- Holds a carbide disc and a rubber splash guard at the lower end of a waterjet cutting head.
- Datum: the flat end of the clamping nut's tail, which presses on the disc's back.
- Tail above the datum: 3/4-20 UNEF over 11 mm, with a 23.2 mm shank starting 14 mm up.
- Disc below the datum: a flange of 17.5 by 2 mm, then a face of 14.8 by 3 mm that takes the garnet thrown back and must shield this nut.
- The guard's rubber sleeve has a free bore of 21.8 mm at the bottom and 22.2 mm at its mouth, 22 mm higher. The bottom is 5 mm below the datum and has a rubber floor, 1.75 mm thick at its 15 mm hole and 2.1 mm at the sleeve, that lies under this nut's end. It is pushed on from below by hand and must stay on.
- Users must be able to undo the nut with a common spanner after long use in slurry.
- 3,000 a year.

The nut has to grip rubber outside and carbide inside, in slurry, so it is turned from 303 stainless.

Inside, the thread ends in a relief, followed by a 17.78 mm seat for the flange. A lip of 15 mm bore and 3 mm length holds the flange up. The disc's face fills that lip and ends flush with it, so carbide takes the rebound; the guard's floor covers the steel end around it.

Outside are three barbs, 23.2 mm over 22 mm roots. Their ramps let the sleeve slide up, and their steps catch it; the rubber is stretched 5 to 6%. The top stops 0.5 mm short of the shank, so the disc is clamped before the nuts meet.

Two flats at the lower end, 4 mm long, take a 13/16 inch spanner. They lie below the thread relief, where the wall is still at least 1.4 mm.

The part in build123d (millimetres):

```python
"""Guard nut. Origin: middle of the top face. Its lip clamps the wear disc against the clamping nut's tail."""

from build123d import *

INCH = 25.4
TAIL_THREAD, TAIL_PITCH = INCH * 3 / 4, INCH / 20  # 3/4-20 UNEF
RELIEF_W = 3
TOP_Z = 111.5
BODY_L = 21.5
HEX_L = 16.7
SOCKET_RELIEF_D = 19.4
SOCKET_MOUTH = 20
KNURL_L = 9.5
NUT_GAP = 0.8  # between the clamping nut and the head's body above it
SHANK_L = 4.5
TAIL_L = 14
HOLDER_D, HOLDER_L, HOLDER_DEPTH, HOLDER_GAP = 23.2, 18.5, 14, 0.5
BARBS, BARB_PITCH, BARB_LAND, BARB_ROOT_D = 3, 5.5, 0.5, 22
FLATS_AF, FLATS_L = INCH * 13 / 16, 4  # for a 13/16 in spanner
DISC_FLANGE = 2
LIP_D = 15
NUT_L = KNURL_L + SHANK_L + TAIL_L
NUT_Z = TOP_Z - HEX_L - BODY_L - NUT_GAP
HOLDER_Z = NUT_Z - KNURL_L - SHANK_L - HOLDER_GAP
LIP_Z = HOLDER_Z - HOLDER_L
DISC_T = NUT_Z - NUT_L - LIP_Z
LIP_T = DISC_T - DISC_FLANGE


def half_section(*corners):
    """The face between the Z axis and a run of (diameter, z) corners."""
    with BuildSketch(Plane.XZ, mode=Mode.PRIVATE) as section:
        with BuildLine():
            Polyline((0, corners[0][1]), *[(d / 2, z) for d, z in corners], (0, corners[-1][1]), close=True)
        make_face()
    return section.sketch


def threaded_socket(mouth, thread, relief, depth):
    """Half section of an inside thread below z = 0, with its chamfer and relief."""
    return half_section((mouth, 0), (thread, (thread - mouth) / 2), (thread, RELIEF_W - depth),
                        (relief, RELIEF_W - depth), (relief, -depth))


def barbs():
    """Outline of the guard nut as (diameter, z): the guard slides up the ramps and catches on the steps."""
    corners = [(BARB_ROOT_D, 0)]
    for n in range(BARBS, 0, -1):
        z = n * BARB_PITCH - HOLDER_L
        corners += [(BARB_ROOT_D, z), (HOLDER_D, z), (HOLDER_D, z - BARB_LAND)]
    return [*corners, (BARB_ROOT_D, -HOLDER_L)]


with BuildPart() as nut:
    revolve(half_section(*barbs()))
    revolve(threaded_socket(SOCKET_MOUTH, TAIL_THREAD, SOCKET_RELIEF_D, HOLDER_DEPTH), mode=Mode.SUBTRACT)
    CounterBoreHole(LIP_D / 2, (TAIL_THREAD - TAIL_PITCH) / 2, HOLDER_L - LIP_T)
    # Spanner flats, below the lowest barb's edge
    with BuildSketch(Plane.XY.offset(-HOLDER_L)):
        with PolarLocations(FLATS_AF / 2, 2):
            Rectangle(HOLDER_D, HOLDER_D, align=(Align.MIN, Align.CENTER))
    extrude(amount=FLATS_L, mode=Mode.SUBTRACT)

result = nut.part
```
